Two of these links, side by side, form the upper half of the toggle that closes a breaker's contacts. They must also fold that toggle on a trip, even if someone holds the handle on.

Measure from the upper pivot, along the link towards the knee and sideways towards the line end, with the breaker on. The upper pivot is a rivet with 3 mm ends, fixed in both links. The knee is a 3 mm pin 21.5 mm along, on which the links turn. Each link is pressed endwise with about 200 N.

The toggle must stop just past straight, against a fixed 6 mm sleeve centred 9 mm along and 13.4 mm sideways. A fixed 4 mm pin stands 0.9 mm along and 13.9 mm sideways. On a trip the upper pivot jumps 4.5 mm, mostly towards the front, and this pin must then turn the links. The lower links run 2.7 mm from the mid-plane, the cradle between the links needs 2.2 mm. 400,000 a year.

Besides joining two pivots, the link has to stop the toggle and break it. I build both jobs into the outline of one flat blank, so they cost no extra parts.

A lobe on the line side has a flat 10.4 mm from the link's axis. The 6 mm sleeve, centred at 13.4 mm, meets it there and sets the toggle's closed position.

Above the lobe a horn reaches 12.6 mm out, to just under the fixed pin. As soon as the cradle lifts the upper pivot, the horn strikes that pin and the link turns, whatever the handle does.

The link is 1.5 mm thick, which fits between the cradle's 2.2 mm space and the lower link. At the knee it bears 200/(3 x 1.5) = 44 MPa. The knee hole is 3.15 mm, to turn freely; the riveted one is 3.1 mm. I chose 16MnCr5 so that the horn can be case hardened against its blows. The riveted eye stays soft.

CAD program (OpenSCAD, mm):

```openscad
// Upper link.

$fn = 96;

SHEET = 1.5;
PIN = 3;
SLEEVE = 6;
FIT = 0.15;
UPPER = 21.5;
LINK_EYE = [-15, 6];
LOCKED = 12;

LOBE = -LINK_EYE.x * cos(LOCKED) - LINK_EYE.y * sin(LOCKED) - SLEEVE / 2;  // meets the cradle's sleeve just past straight
// [x, y, corner radius]
UPPER_LINK = [[-3.8, 3.8, 3.7], [-3.8, -UPPER - 3.8, 3.7], [2.5, -UPPER - 3.8, 3.7], [LOBE, -11.5, 2], [LOBE, -6.5, 2],
              [13, -2.9, 1.2], [6.2, 3.8, 3.7]];
// [centre, diameter]
UPPER_HOLES = [[[0, 0], PIN + 0.1], [[0, -UPPER], PIN + FIT]];

function unit(v) = v / norm(v);

// The arc that rounds corner p, between its neighbours before and after.
function corner_arc(before, p, after, r) =
    let (a = unit(before - p),
         b = unit(after - p),
         half = acos(a * b) / 2,
         centre = p + unit(a + b) * r / sin(half),
         start = p + a * r / tan(half) - centre,
         from = atan2(start.y, start.x),
         sweep = sign(cross(b, a)) * (180 - 2 * half),
         steps = ceil($fn / 4))
    [for (i = [0 : steps]) centre + r * [cos(from + sweep * i / steps), sin(from + sweep * i / steps)]];

function xy(corner) = [corner.x, corner.y];

function rounded(corners) =
    let (n = len(corners))
    [for (i = [0 : n - 1])
        each corner_arc(xy(corners[(i + n - 1) % n]), xy(corners[i]), xy(corners[(i + 1) % n]), corners[i][2])];

// An outline with rounded corners and [centre, diameter] holes, t thick about the YZ plane.
module plate(corners, t, holes = []) {
    rotate([90, 0, 90])
        linear_extrude(t, center = true)
            difference() {
                polygon(rounded(corners));
                for (hole = holes)
                    translate(hole[0])
                        circle(d = hole[1]);
            }
}

plate(UPPER_LINK, SHEET, UPPER_HOLES);
```
